Every ejector rod in a bolt press needs a tail piece that takes the push of a swinging striker, guides the rod and leaves room for its return spring. From the floor of the fixed sleeve around it, the guide bore is 44 mm across and 248 mm long; at mid-stroke the rod's shoulder, 20 mm across its flat, lies at 298 mm with an M12 stud 18 mm long behind it, and the striker's rounded nose, 30 mm in radius, touches at 333 mm. A spring 36 mm in outside diameter must fit between the floor and the plane of that shoulder. All this moves up to 80 mm either way, 120 times a minute in oil, with up to 54 kN when a bolt sticks; five per machine make 100 a year.

Spring and guide share the same length here, so the plunger is a cup: a tube that slides in the sleeve and hides the spring, with a solid end for the striker. It is turned from 42CrMo4, induction-hardened and ground for the sliding and the blows.

Outside it measures 43.92 mm, for 0.08 mm of play. The 38 mm bore leaves 1 mm round the spring and walls of 3 mm, which needn't carry the kick: that goes straight through the 35 mm end into the rod's shoulder, at 54,000 N / 199 mm² = 272 N/mm².

Its length is 250 mm. Fully forward it stops 3 mm short of the sleeve's floor and still stands 5 mm out at the back; fully back, 85 mm remain guided.

The M12 thread runs through the end, but the stud fills only 18 mm of it, so the striker never touches the stud. A 10 mm cross hole lets air and oil through while it is outside the sleeve.

The model, in build123d:

```python
"""Kick plunger, along x: the striker's end is at x = 0 and the open end at x = -250. At mid-stroke the sleeve's floor lies at x = -333."""

import math
from build123d import *

RUN = 0.08
ADD, CUT = Mode.ADD, Mode.SUBTRACT
AXES = {"X": Vector(1, 0, 0), "Y": Vector(0, 1, 0), "Z": Vector(0, 0, 1)}


def point(axis, along, u=0, v=0):
    """Across X, u and v are y and z; across Y, x and z; across Z, x and y."""
    return {"X": (along, u, v), "Y": (u, along, v), "Z": (u, v, along)}[axis]


def facing(way, x=0, y=0, z=0):
    """A place whose own z points that way."""
    return Location((x, y, z), {"+X": (0, 90, 90), "-X": (0, -90, -90), "+Y": (-90, 0, 180), "-Y": (90, 0, 0), "+Z": (0, 0, 0), "-Z": (180, 0, 0)}[way])


def polar(r, angle, about=(0, 0)):
    return about[0] + r * math.cos(math.radians(angle)), about[1] + r * math.sin(math.radians(angle))


def bearing_of(a, b):
    return math.degrees(math.atan2(b[1] - a[1], b[0] - a[0]))


def both(n):
    return -n, n


def path(corners, closed=False):
    """Lines through corners (u, v) or (u, v, radius)."""
    runs = []
    for k, c in enumerate(corners):
        p, r = c[:2], c[2] if len(c) > 2 else 0
        if r:
            back, on = bearing_of(p, corners[k - 1]), bearing_of(p, corners[(k + 1) % len(corners)])
            half = ((on - back + 180) % 360 - 180) / 2
            leg = r / abs(math.tan(math.radians(half)))
            runs.append((polar(leg, back, p), polar(math.hypot(leg, r) - r, back + half, p), polar(leg, on, p)))
        else:
            runs.append((p,))
    with BuildLine() as line:
        for k, run in enumerate(runs):
            if (k or closed) and math.dist(runs[k - 1][-1], run[0]) > 1e-6:
                Line(runs[k - 1][-1], run[0])
            if len(run) == 3:
                ThreePointArc(*run)
    return line.wire()


def boss(axis, a, b, d, *at, mode=ADD):
    with Locations(*[facing("+" + axis, *point(axis, (a + b) / 2, *p)) for p in at or [(0, 0)]]):
        Cylinder(d / 2, abs(b - a), mode=mode)


def bore(axis, a, b, d, *at):
    boss(axis, a, b, d, *at, mode=CUT)


def spin(axis, corners, mode=ADD):
    """Revolves corners (along, radius) about the axis."""
    with BuildSketch({"X": Plane.XY, "Y": Plane.YZ, "Z": Plane.ZX}[axis]) as sketch:
        add(Face(path(corners, True)))
    revolve(sketch.sketch, Axis((0, 0, 0), AXES[axis]), mode=mode)


def turned(axis, start, *steps, hole=0, edge=1, mouth=None, root=0):
    """Steps (diameter, where it ends) in rising order, with every outer corner and both mouths chamfered; root is the radius at the shoulders."""
    mouth = mouth or edge
    corners = [(start + mouth, hole / 2), (start, hole / 2 + mouth)] if hole else [(start, 0)]
    for k, (d, end) in enumerate(steps):
        before, after = steps[k - 1][0] if k else 0, steps[k + 1][0] if k + 1 < len(steps) else 0
        corners += [(start, d / 2 - edge), (start + edge, d / 2)] if d - before > 2.5 * edge else [(start, d / 2, root if before > d else 0)]
        corners += [(end - edge, d / 2), (end, d / 2 - edge)] if d - after > 2.5 * edge else [(end, d / 2, root if after > d else 0)]
        start = end
    spin(axis, corners + ([(start, hole / 2 + mouth), (start - mouth, hole / 2)] if hole else [(start, 0)]))


OIL_WAY = 10
PLUNGER = (44, 250)
PLUNGER_BORE = 38
PLUNGER_END = 35
STEM_THREAD = 12

with BuildPart() as plunger:  # it guides the rod's tail in the sleeve, and houses the spring
    turned("X", -PLUNGER[1], (PLUNGER[0] - RUN, 0))
    bore("X", -PLUNGER[1], -PLUNGER_END, PLUNGER_BORE)
    bore("X", -PLUNGER_END, 0, STEM_THREAD)
    bore("Z", *both(PLUNGER[0]), OIL_WAY, (-PLUNGER_END - 15, 0))  # for air, oil and the pin of a hook spanner, up to 4 long, as spring and rod lie behind it

result = plunger.part
```
